- Job: the second of three levels in a small indoor robot car. It holds a circuit board and carries the level above.
- Datum: the deck's middle, x right, y forward, mm.
- Below: four posts, M3, at (±80.5, ±49).
- Above: four posts, M3, at (±42, ±42).
- Circuit board on M2.5 spacers at (45, 26), (-22, 26), (-34, -10) and (30, -33).
- Load: people pick up the loaded car by the level above, so 36 N may pull on the upper posts.
- Tutors want a few spare holes for small sensors, near the left and right edges.
- Room: within the 250 x 250 plate below.
- 500 a year; little money for tooling, and a broken one must be cheap to replace.

Lifting the car sets the thickness. The upper posts pull 38.5 mm inside the lower ones, so the bending is 18 x 38.5 = 693 N mm. Across 106 mm less two holes, a 3 mm sheet sees about 5 MPa. Acrylic takes that, and laser cutting needs no tool.

The outline is only as large as the lower posts ask: 170 x 106, which leaves 2.3 mm or more of material outside their holes. The edges then stay well inside the plate below, and hands reach the plugs there.

M3 holes are 3.4 and M2.5 holes 2.9, so the posts' small errors don't force the sheet. Four spare 3 mm holes sit at x = ±75, clear of the circuit board. Corners are rounded to 2 mm.

The model, in build123d:

```python
"""Middle deck."""

from build123d import *

CLEAR = {2: 2.4, 2.5: 2.9, 3: 3.4, 4: 4.5}  # ISO 273 clearance holes, medium


def mirrored(*points):
    """Each point in all four quarters."""
    return [(sx * x, sy * y) for x, y in points for sx, sy in ((1, 1), (-1, 1), (-1, -1), (1, -1))]


SPARE_D = 3
DECK_T = 3
MIDDLE_W, MIDDLE_L, MIDDLE_CORNER = 170, 106, 2
LOWER_POSTS = mirrored((80.5, 49))
MIDDLE_SPARE = [(side * 75, y) for side in (-1, 1) for y in (13, -48)]
UPPER_POSTS = mirrored((42, 42))
SENSOR_HOLES = [(45, 26), (-22, 26), (-34, -10), (30, -33)]

with BuildPart() as deck:
    with BuildSketch():
        RectangleRounded(MIDDLE_W, MIDDLE_L, MIDDLE_CORNER)
        for d, places in ((SPARE_D, MIDDLE_SPARE), (CLEAR[3], LOWER_POSTS + UPPER_POSTS), (CLEAR[2.5], SENSOR_HOLES)):
            with Locations(*places):
                Circle(d / 2, mode=Mode.SUBTRACT)
    extrude(amount=DECK_T)

result = deck.part
```
